A robot's right arm hangs from its shoulder roll drive by this link, which also houses the drive that turns the upper arm. The origin is on the roll axis, which runs along y (backward); z is up. The roll output looks forward at y = -34: 18 mm pilot, six M4 threads and, at the top, a 3 mm dowel on 38 mm, wires through the middle. The drum behind it needs 46 mm of radius.

The arm's drive hangs upright, 72 mm across, with its output face at z = -145.5, its back at -94, and a 57 mm cap above that to -82.5 with a cable port. Six M3 threads lie in its back at 33 mm radius, and three 3 mm dowels between them stand 3.5 mm out of it. Below it turns a hub with a lug 12 mm wide, 7.5 mm high and 38.9 mm in outer radius, to be stopped after 330 degrees. With the arm at rest the lug stands on the inner side; from there the arm's front turns 155 degrees inward and 175 outward. Rolled 25 degrees inward, the link must come to rest on the round shoulder mount, behind y = -30. The mount is 82 mm across; with the arm hanging, its axis rises 15 degrees outward and passes 6 mm above the roll axis, and its rim lies 69 mm inward along it. Either joint can load it with 120 N m.

The roll drum fills the space above the arm's drive, so the load has to pass in front of it. The link becomes an ear ahead of the drum and a barrel below, milled as one piece from 6061.

The barrel's 72.1 mm bore has side and rear walls 5 to 7 mm thick above the mouth and a 5 mm roof. Four screws from above hold the drive, where six would run into the ear, and three dowels take its torque. The bore's mouth is cut back for the hub's lug, and what is left standing forms the stop.

In the ear, a keyhole-shaped well lets the roll screws in and leads the wires down a 12 mm slot to the drive's port; a step round it seats a flush lid. Beside the slot there is at least 44 x 16 mm of solid metal, which 120 N m loads to 64 MPa, so the plainer alloy is enough. The barrel's inner corner is cut to a flat facet, which meets the mount squarely.

CAD program (CadQuery, mm):

```python
"""Right shoulder link."""

import math
import cadquery as cq


def sin(degrees):
    return math.sin(math.radians(degrees))


def cos(degrees):
    return math.cos(math.radians(degrees))


def polar(radius, angle):
    return radius * cos(angle), radius * sin(angle)


SHOULDER_RISE = 15
SHOULDER_DOWN = 6
ARM_YAW_DROP = 145.5
RANGES = {"shoulder roll": (-22, 195), "shoulder yaw": (-152, 172)}  # from straight legs and hanging, straight arms
STOP_MARGIN = 3  # degrees
STOPS = {kind: (low - STOP_MARGIN, high + STOP_MARGIN) for kind, (low, high) in RANGES.items()}
STOP_PLAY, STOP_CORNER = 0.4, 1.6  # round a stop's lug in its rebate; the rebate's corners
PITCH = {3: 0.5}
CLEARANCE = {3: 3.4, 4: 4.5}
COUNTERBORE = {3: 6, 4: 7.5}
SLIP = 0.05
DOWEL_PLAY = 0.1  # of a drive's dowels in its links: the bore or the pilot centres it, and they only take torque


class MEDIUM:
    d = 72  # housing
    shoulder = 51.5  # to the housing's back
    cap_d = 57
    pilot = 18
    bolt_circle = 38
    dowel = 3


NOSE = 1.5
PILOT_HEIGHT = 1.5
BOARD = 1.6
MOUNT_D = 82
ARM_ROLL_FACE = -34
SHOULDER_ROWS = [(-148, -41, 41, -41, 41, 2, 2), (-130, -43, 43, -46, 43, 2, 2), (-95, -43, 43, -54, 43, 2.3, 2), (-60, -43, 43, -56, 43, 2.8, 2), (-15, -50, 50, -56, 43, 4, 2), (46, -52, 52, -55, 43, 4, 2)]
SHOULDER_EAR = [(80, -155), (80, -110, 20), (33, -48, 25), (41, -14, 40.9), (41, 41, 40.9)]
BARREL_TOP, BARREL_BOTTOM, BARREL_MARKS = -68, NOSE - ARM_YAW_DROP, [(x, -126) for x in (-18, 18)]
BARREL_FACET_Y = -30  # behind this, the barrel's inner corner is cut off to pass the mount
KEYHOLE_D, KEYHOLE_W, KEYHOLE_WELL, KEYHOLE_WAY = 58, 24, 44, 12
SHOULDER_LID_Y, SHOULDER_LID_END = -50, -104
ARM_BAND_D = 78
HUB_LUG = (ARM_BAND_D / 2 - 0.1, 12, 7.5)  # the yaw stop, on the band's inner side: outer radius, width and height


def outline(workplane, corners):
    """A closed profile from corners (u, v) or (u, v, radius)."""
    points, turns = [cq.Vector(c[0], c[1]) for c in corners], []
    for k, corner in enumerate(corners):
        here = points[k]
        back, on = (points[k - 1] - here).normalized(), (points[(k + 1) % len(points)] - here).normalized()
        if len(corner) == 2:
            turns.append([here])
            continue
        half = math.acos(back.dot(on)) / 2
        run = corner[2] / math.tan(half)
        turns.append([here + back * run, here + (back + on).normalized() * (corner[2] / math.sin(half) - corner[2]), here + on * run])
    workplane = workplane.moveTo(turns[-1][-1].x, turns[-1][-1].y)
    for turn in turns:
        workplane = workplane.lineTo(turn[0].x, turn[0].y)
        if len(turn) == 3:
            workplane = workplane.threePointArc((turn[1].x, turn[1].y), (turn[2].x, turn[2].y))
    return workplane.close()


def both(half):
    """Corners of a shape that is symmetric in u, from those of its +u side."""
    return [*half, *[(-c[0], *c[1:]) for c in reversed(half)]]


def stop_rebate(drive, lug, z, first, last):
    """The lug's way, in the mouth of an upright drive's bore. z: the height of the output face."""
    radius, width, height = lug
    outer, inner, middle = radius + STOP_PLAY, drive.d / 2 - 2 * STOP_CORNER, (first + last) / 2

    def ends(r):
        half = math.degrees(math.asin(width / 2 / r))
        return polar(r, first - half), polar(r, last + half)

    (outer_first, outer_last), (inner_first, inner_last) = ends(outer), ends(inner)
    return (
        cq.Workplane("XY", origin=(0, 0, z))
        .moveTo(*outer_first)
        .threePointArc(polar(outer, middle), outer_last)
        .lineTo(*inner_last)
        .threePointArc(polar(inner, middle), inner_first)
        .close()
        .extrude(height + STOP_PLAY)
        .edges("|Z")
        .fillet(STOP_CORNER)
    )


def section(z, u0, u1, v0, v1, low, high):
    """A superellipse in two halves. low, high: how full each is, from 2 (an ellipse) to 6 (nearly square)."""
    widest, halves = (v0 + v1) / 2, []
    for way, reach, power in ((1, v1 - widest, high), (-1, v0 - widest, low)):
        points = []
        for angle in range(0, 181, 10):
            radius = (abs(cos(angle)) ** power + abs(sin(angle)) ** power) ** (-1 / power)
            points.append(cq.Vector((u0 + u1) / 2 + way * (u1 - u0) / 2 * radius * cos(angle), widest + reach * radius * sin(angle), z))
        rise = cq.Vector(0, reach * math.radians(10), 0)
        halves.append(cq.Edge.makeSpline(points, tangents=[rise, rise * -1], parameters=list(range(len(points))), scale=False))
    return cq.Wire.assembleEdges(halves)


def even(rows, count=18):
    """Rows at even steps, on curves that pass through the given ones and never overshoot them."""
    steps = [math.hypot(b[0] - a[0], max(abs(v - u) for u, v in zip(a[1:5], b[1:5]))) for a, b in zip(rows, rows[1:])]
    rates = [[(v - u) / h for u, v in zip(a, b)] for a, b, h in zip(rows, rows[1:], steps)]
    slopes = [rates[0], *([2 * p * q / (p + q) if p * q > 0 else 0 for p, q in zip(a, b)] for a, b in zip(rates, rates[1:])), rates[-1]]
    for i in range(count):
        s, k = i * sum(steps) / (count - 1), 0
        while k < len(steps) - 1 and s > steps[k]:
            s, k = s - steps[k], k + 1
        t, h = s / steps[k], steps[k]
        yield [(1 + 2 * t) * (1 - t) ** 2 * a + t * (1 - t) ** 2 * h * p + t * t * (3 - 2 * t) * b + t * t * (t - 1) * h * q
               for a, b, p, q in zip(rows[k], rows[k + 1], slopes[k], slopes[k + 1])]


def flowing(rows):
    """A loft through sections across the axis."""
    return cq.Workplane(obj=cq.Solid.makeLoft([section(*row) for row in even(rows)]))


def keyhole(d, width, end, floor):
    """A keyhole-shaped cutter from the outside to the floor."""
    neck = -math.sqrt(d ** 2 - width ** 2) / 2
    return (
        cq.Workplane("XZ", origin=(0, floor, 0))
        .moveTo(width / 2, end)
        .lineTo(width / 2, neck)
        .threePointArc((0, d / 2), (-width / 2, neck))
        .lineTo(-width / 2, end)
        .close()
        .extrude(70 + floor)
        .edges("|Y")
        .fillet(4.2)
    )


def shoulder_form():
    ear = outline(cq.Workplane("XZ", origin=(0, 50, 0)), both(SHOULDER_EAR)).extrude(108).faces("<Y").edges().fillet(16)
    side = outline(
        cq.Workplane("YZ", origin=(-60, 0, 0)),
        [(-70, 50), (ARM_ROLL_FACE, 50), (ARM_ROLL_FACE, BARREL_TOP, 12), (60, BARREL_TOP), (60, BARREL_BOTTOM), (-70, BARREL_BOTTOM)],
    ).extrude(120)
    return flowing(SHOULDER_ROWS).intersect(ear).intersect(side)


def make_shoulder_link():
    port = MEDIUM.shoulder + BOARD - ARM_YAW_DROP
    case_back = MEDIUM.shoulder - ARM_YAW_DROP

    bore = cq.Workplane("XY", origin=(0, 0, -ARM_YAW_DROP)).circle(MEDIUM.d / 2 + SLIP).extrude(MEDIUM.shoulder)
    cap = cq.Workplane("XY", origin=(0, 0, BARREL_BOTTOM)).circle((MEDIUM.cap_d + 0.6) / 2).extrude(BARREL_TOP - 5 - BARREL_BOTTOM)
    rebate = stop_rebate(MEDIUM, HUB_LUG, -ARM_YAW_DROP, *[180 + angle for angle in STOPS["shoulder yaw"]])
    facet = (
        cq.Workplane("XZ", origin=(0, 50, 0))
        .transformed(rotate=(0, 0, SHOULDER_RISE - STOPS["shoulder roll"][0]))
        .polyline([(-120, SHOULDER_DOWN - MOUNT_D / 2), (0, SHOULDER_DOWN - MOUNT_D / 2), (0, 0), (-120, 0)])
        .close()
        .extrude(50 - BARREL_FACET_Y)
    )
    cable_way = (
        cq.Workplane("XZ", origin=(0, -26, 0))
        .center(0, port + 8)
        .rect(KEYHOLE_WAY, 16)
        .extrude(44)
        .edges("|Y")
        .fillet(4.2)
    )
    link = (
        shoulder_form()
        .cut(bore)
        .cut(cap)
        .cut(rebate)
        .cut(facet)
        .cut(keyhole(KEYHOLE_D + 0.6, KEYHOLE_W + 0.6, SHOULDER_LID_END - 0.3, SHOULDER_LID_Y))
        .cut(keyhole(KEYHOLE_WELL, KEYHOLE_WAY, port, ARM_ROLL_FACE - 6))
        .cut(cable_way)
    )

    # the roll drive's seat: the pilot's recess, the cable's way, dowel hole and screw holes
    seat = cq.Workplane("XZ", origin=(0, ARM_ROLL_FACE, 0))
    heads = cq.Workplane("XZ", origin=(0, ARM_ROLL_FACE - 4, 0))
    link = (
        link.cut(seat.circle(MEDIUM.pilot / 2).extrude(PILOT_HEIGHT + 0.3))
        .cut(seat.circle((MEDIUM.pilot - 4) / 2).extrude(7))
        .cut(seat.pushPoints([(0, MEDIUM.bolt_circle / 2)]).circle((MEDIUM.dowel + DOWEL_PLAY) / 2).extrude(3))
        .cut(seat.polarArray(MEDIUM.bolt_circle / 2, 0, 360, 6).circle(CLEARANCE[4] / 2).extrude(4))
        .cut(heads.polarArray(MEDIUM.bolt_circle / 2, 0, 360, 6).circle(COUNTERBORE[4] / 2).extrude(13))
    )

    # the yaw drive's seat: four screws, and three dowels that take the reaction torque
    case = cq.Workplane("XY", origin=(0, 0, case_back))
    case_heads = cq.Workplane("XY", origin=(0, 0, case_back + 3.5))
    case_r = MEDIUM.d / 2 - 3
    dowel_d = 3 + DOWEL_PLAY
    dowel_hole = (
        cq.Workplane("XZ")
        .polyline([(0, 0), (dowel_d / 2, 0), (dowel_d / 2, 4), (0, 4 + 0.3 * dowel_d)])
        .close()
        .revolve(360, (0, 0, 0), (0, 1, 0))
        .val()
    )
    link = (
        link.cut(case.polarArray(case_r, 0, 180, 4).circle(CLEARANCE[3] / 2).extrude(3.5))
        .cut(case_heads.polarArray(case_r, 0, 180, 4).circle(COUNTERBORE[3] / 2).extrude(34))
        .cut(case.polarArray(case_r, 90, 360, 3).eachpoint(lambda loc: dowel_hole.moved(loc), True))
    )

    # the lid's threads, and the barrel's marks
    lid = cq.Workplane("XZ", origin=(0, SHOULDER_LID_Y, 0))
    lid_screws = [(0, z) for z in (25, -99)]
    thread = 6 - 1.2 + 2 * PITCH[3]
    return (
        link.cut(lid.pushPoints(lid_screws).circle(3 / 2).extrude(-thread))
        .cut(lid.pushPoints(lid_screws).circle((3 - PITCH[3]) / 2).extrude(-thread - 2 * PITCH[3]))
        .cut(cq.Workplane("XZ", origin=(0, 42, 0)).pushPoints(BARREL_MARKS).circle(3.3 / 2).extrude(5.5))
    )


def make_right_shoulder_link():
    return make_shoulder_link().mirror("YZ")


result = make_right_shoulder_link()
```
